- Open-topped drawer in the back of a hospital cart, for a door sensor of 150 x 40 x 32 mm and 0.1 kg. Two per cart, 300 a year.
- It slides by hand in a straight channel 117 mm wide and 41 mm high, its two upper corners rounded to a radius of 2.25 mm, and pulls out by 120 mm in use. The channel is 151 mm long, measured from the stop face below.
- At the channel's closed end sits a magnetic catch, 40 mm wide and 14 mm high, with a 40 N pull. Its face is the stop.
- The cart's cover lies about 160 mm from that face, with an opening of 122 x 46 mm.
- A bow handle with two M3 threads, 48 mm apart and level, goes on the front.
- People reach in with bare hands, and it is wiped with disinfectant.

The catch is magnetic, so steel saves a separate striker plate: the drawer's own end wall is what the magnet holds. It is laser-cut and bent from 1.2 mm DC01 sheet.

Outside it measures 116 x 170 x 40 mm. That leaves 0.5 mm on each side of the channel and 1 mm above, but not in the channel's rounded upper corners: there the top edges of long walls 40 mm high would have only about 0.1 mm on each side, which the powder coat uses up, so the drawer would bind. The two long walls are therefore 38 mm high and end below the rounds, which begin at 38.75 mm; the end walls stop short of the rounds and are 40 mm high. The inside, 113.6 x 167.6 mm, takes the sensor lengthwise. Shut against the catch, the front stands about 10 mm proud of the cover. Pulled out by 120 mm, the drawer still has about 31 mm in the channel.

All four walls fold up from one floor, with an inside radius of 1.8 mm. Each stops 4 mm short of the corners, so the bends don't run into each other and nothing is welded. Tumbling takes the edge off for bare hands, and powder coat stands the wiping. Two 3.4 mm holes at half height take the handle's screws.

The part in CadQuery (millimetres):

```python
"""Drawer. The origin is in the middle of its underside; the front faces +Y, and the end at y = -85 meets the catch's stop face."""

import cadquery as cq

DRAWER = (116, 170, 40)
DRAWER_T = 1.2
LONG_WALL_H = 38  # below the rounds in the channel's upper corners, which begin at 38.75
CLEAR = {3: 3.4, 4: 4.5, 5: 5.5, 6: 6.6, 8: 9, 12: 13}

PULL_SCREWS = [(x, 0) for x in (-24, 24)]


def folded(across, along, top, t):
    """A strip of sheet bent up into a U, which runs along Y; the inside radius is 1.5 thicknesses."""
    outside = (
        cq.Workplane("XY")
        .box(across, along, top, centered=(True, True, False))
        .edges("|Y and <Z")
        .fillet(2.5 * t)
    )
    inside = (
        cq.Workplane("XY", origin=(0, 0, t))
        .box(across - 2 * t, along + 2, top, centered=(True, True, False))
        .edges("|Y and <Z")
        .fillet(1.5 * t)
    )
    return outside.cut(inside)


wide, long, high = DRAWER
long_walls = folded(wide, long - 8, LONG_WALL_H, DRAWER_T)
end_walls = folded(long, wide - 8, high, DRAWER_T).rotate((0, 0, 0), (0, 0, 1), 90)

pull_holes = (
    cq.Workplane("XZ", origin=(0, long / 2 - DRAWER_T, high / 2))
    .pushPoints(PULL_SCREWS)
    .circle(CLEAR[3] / 2)
    .extrude(-2)
)

result = long_walls.union(end_walls).cut(pull_holes)
```
